Job: keep live bait, 8 mm thick and up, out of an overflow pipe while as much as 10 L/min runs in. The pipe stands upright in a bait tank, and its lip sets the water level, so the openings must start close above it.

The pipe, measured down from the lip: 32.1 mm outside at the lip, 32.4 mm at 14 mm, bore 26.4 mm. A V groove 0.6 mm deep runs round it at 10 mm. The screen must go on and come off by hand, and must not float away or drop when the pipe is lifted out. There is over 100 mm of free height above.

Sea water, fish slime, some sun through the open lid. 5,000 a year, and a cheap mould without side cores, please.

I make it a slotted cap in PP, which is tough, bends without cracking and ignores sea water. Plain PP turns brittle in the sun, so it must be a UV-stabilised grade; the model does not name any material yet.

Six upright slots, 32 mm high and at most 5.5 mm wide, hold back 8 mm bait. Together they open about 960 mm², against 547 mm² in the pipe's bore, so a few blocked slots do not choke the overflow. They begin 2 mm above the lip.

The wall leans inward by nearly 5 degrees, from 34 mm across to 28 mm. Core and cavity can therefore meet in the slots, with no side cores. If the slots narrowed downward through the whole wall, from 5.5 mm to 4.8 mm, the core, which leaves downward, would catch by about 0.2 mm a side. So only the cavity's part of each slot, the outer one, narrows that way. The core's part tapers 0.6 degrees the other way, from 5.5 mm at the bottom to 4.8 mm at the top. They meet about 14.6 mm from the axis, clear of the wall above for the cavity and of the wall below for the core. The clear width is then 4.8 mm at both ends of a slot and 5.2 mm halfway up.

Inside, a step rests on the pipe's lip. Below it a 14 mm skirt slides over the pipe with 0.35 mm of play all round. Two short beads, each 40 degrees long, snap into the groove. Because there are only two, the skirt can go oval as they pass, so a hand can push it on and pull it off.

The model, in CadQuery:

```python
"""Screen."""

import cadquery as cq

CORE_DRAFT = 0.6
PIPE_TOP = 32.4
SCREEN_D, SCREEN_H, SCREEN_SEAT, SCREEN_BEAD = 37, 38, 14, 10
SCREEN_SLOTS, SLOT_R, SLOT_W, SLOT_Z = 6, (12.3, 16.9), 5.5, (2, 34)  # SLOT_R: core's part, cavity's part


def revolved(*profile, arc=360):
    """Revolves a profile of (diameter, height) points about z."""
    return (
        cq.Workplane("XZ")
        .polyline([(d / 2, z) for d, z in profile])
        .close()
        .revolve(arc, (0, 0, 0), (0, 1, 0))
        .rotate((0, 0, 0), (0, 0, 1), -arc / 2)
    )


screen = revolved(
    (PIPE_TOP + 0.7, -SCREEN_SEAT), (SCREEN_D, -SCREEN_SEAT), (SCREEN_D - 0.5, 1.5), (34, 1.5), (28, SCREEN_H),
    (0, SCREEN_H), (0, SCREEN_H - 2), (24.8, SCREEN_H - 2), (30.6, 0), (PIPE_TOP + 0.4, 0),
).edges(">Z").fillet(1.5)

# the skirt goes oval as two beads pass
bead = revolved(
    (PIPE_TOP + 0.9, -2.6), (PIPE_TOP - 0.9, 0), (PIPE_TOP + 0.9, 1.7), arc=40
).translate((0, 0, -SCREEN_BEAD))
screen = screen.union(bead).union(bead.rotate((0, 0, 0), (0, 0, 1), 180))

# the core's part of each slot narrows upward, the cavity's part downward; they overlap by a hair
for r, z, up in ((SLOT_R[0], SLOT_Z[0], 1), (SLOT_R[1], SLOT_Z[1], -1)):
    slots = (
        cq.Workplane(cq.Plane(origin=(0, 0, z), xDir=(1, 0, 0), normal=(0, 0, up)))
        .polarArray(r, 0, 360, SCREEN_SLOTS)
        .rect(5, SLOT_W)
        .extrude(SLOT_Z[1] - SLOT_Z[0], taper=CORE_DRAFT)
    )
    screen = screen.cut(slots)

result = screen
```
